Two parallel belt axes must move together, but only one has a motor. This part carries the torque across to the other.

- It is held in two clamp couplings that face each other, with 22 mm bores and mouths 1,750 mm apart. Each bore is 26 mm deep, with another 52 mm of wider space behind it.
- Torque: up to 6 N m.
- At that torque the far belt, on a pulley of 24.7 mm pitch radius, may lag by 1 mm at most.
- Speed: about 200 rpm, with frequent reversals.
- It must come out without moving either axis.
- Four a year.

Twist decides this part, not strength. A 22 x 2 mm tube of 6061 has a polar moment of 12,700 mm⁴. Over 1,793 mm, 6 N m twists it 0.033 rad, which is 0.8 mm at the belt. The shear stress is only about 5 MPa.

A tube also stays light over this span. It would start to whirl near 1,000 rpm, five times its working speed.

Stock tube is sawn to length and needs no other machining, because the couplings grip the plain outside. At 1,793 mm it enters each coupling by 21.5 mm. With both clamps slack it slides that far deeper into one coupling, leaves the other and lifts out.

The part in CadQuery (millimetres):

```python
"""Connecting shaft. With both clamps slack it slides deeper into one coupling and lifts out of the other."""

import cadquery as cq

RAIL_Y = 1000
SHAFT_L = 54
TUBE_D = 22
TUBE_WALL = 2
BELLOWS_SEAT = 76
TUBE_L = 2 * (RAIL_Y - SHAFT_L / 2 - BELLOWS_SEAT) - 1

result = (
    cq.Workplane("XY")
    .workplane(offset=-TUBE_L / 2)
    .circle(TUBE_D / 2)
    .circle(TUBE_D / 2 - TUBE_WALL)
    .extrude(TUBE_L)
)
```
